- **Task:** when a tap-off box is switched on, slide behind a clamp's claw so that the clamp can't be opened.
- **Datum:** the drive pin's axis at OFF; distances go right and up.
- **Drive pin:** a 9.7 mm bush, 5.6 mm long, on a crank of 12 mm radius. The crank turns 90 degrees to ON, moving the pin 17 mm right, and 35 degrees back from OFF.
- **Second pin on the crank:** at 17 right, 17 down, with another bar's eye, 18 mm across, in the same plane.
- **Guide slot:** 10.6 mm high and 5.6 mm front to back, centred 17.5 down, in a plate from 508.5 to 513.5 right.
- **Claw:** from 520 to 528 right; free at OFF, fully barred at ON.
- **Obstacle:** a bracket at 470.5 to 474.5 right, its lower edge 6.5 down.
- **Load:** the claw may push the tip rearward with 1.25 kN.
- 1,000 a year; outside the box, indoors.

A long flat bar does this job without a bend: 5 mm S355, laser cut and zinc plated.

- **Tip position:** 518 mm from the eye, so it stands 2 mm short of the claw at OFF. After 17 mm of stroke it reaches 7 mm past the claw's far side.
- **Narrow end:** the last 60 mm are 10 mm high. They slide in the guide slot with 0.6 mm of play and pass 5 to 6 mm under the bracket.
- **Offset body:** about 14 mm wide, it leaves the eye upward, with its lower edge 7 mm above the pin's axis. A straight bar of that width would hit the other bar's eye when the crank turns back past OFF.
- **Eye:** a 10 mm hole runs on the 9.7 mm bush, so the bar can tilt slightly as the crank rises.
- **Strength:** the claw's middle is 10.5 mm outside the guide plate. The tip sees 1,250 × 10.5 / (10 × 5² / 6) = 315 MPa. That is under S355's yield but with little in hand, so mild steel would bend.

The model, in build123d:

```python
"""Right lock bar."""

from math import cos, radians, sin
from build123d import *

EDGE = 0.3  # edge break on sheets that hands meet and that are too large for the tumbler
PLATE = 5
X0 = 43
X1 = 916
BREAKER_X = 416  # centre line of the crank's shaft, from the left edge of the box's cover
CLAW_T = 8
CLAW_OUT = 15.5
SHAFT_X = BREAKER_X
SHAFT_Z = 131
ON = 90
SPACER_D = 10
CRANK_R = 12
CRANK_PINS = {s: (SHAFT_X - s * CRANK_R * sin(radians(ON / 2)), SHAFT_Z + s * CRANK_R * cos(radians(ON / 2))) for s in (-1, 1)}
BOLT_Z, BOLT_H, BOLT_OUT = 122, 10, CLAW_OUT - CLAW_T / 2 - 2  # at OFF the tips stand 2 short of the claws
ENDS = {-1: X0, 1: X1}


def lock_bar(side):  # x runs from its eye to its tip; it is cranked to pass the other bar's eye
    x, z = CRANK_PINS[side]
    tip, low, high = side * (ENDS[side] - x) + BOLT_OUT, side * (BOLT_Z - z) - BOLT_H / 2, side * (BOLT_Z - z) + BOLT_H / 2
    with BuildPart() as bar:
        with BuildSketch():
            Circle(9)
            Polygon((-9, 0), (9, 0), (13, 7), (40, 7), (tip - 60, low), (tip, low), (tip, high), (tip - 60, high), (tip - 80, high + 5), (40, 21), (-2, 21), (-9, 14), align=None)
            Circle(SPACER_D / 2, mode=Mode.SUBTRACT)
        extrude(amount=PLATE)
    return bar.part


edge = EDGE
sheet = lock_bar(1)
t = PLATE
edge = edge
shortest = 5

with BuildPart() as piece:
    add(sheet)
    if edge:
        cuts = piece.faces().filter_by(lambda f: 2 * f.area < t * f.outer_wire().length)
        rims = set(cuts.edges()) & set((piece.faces() - cuts).edges())
        chamfer([e for e in piece.edges() if e in rims and not e.is_closed and e.length > shortest], edge)

result = piece.part
```
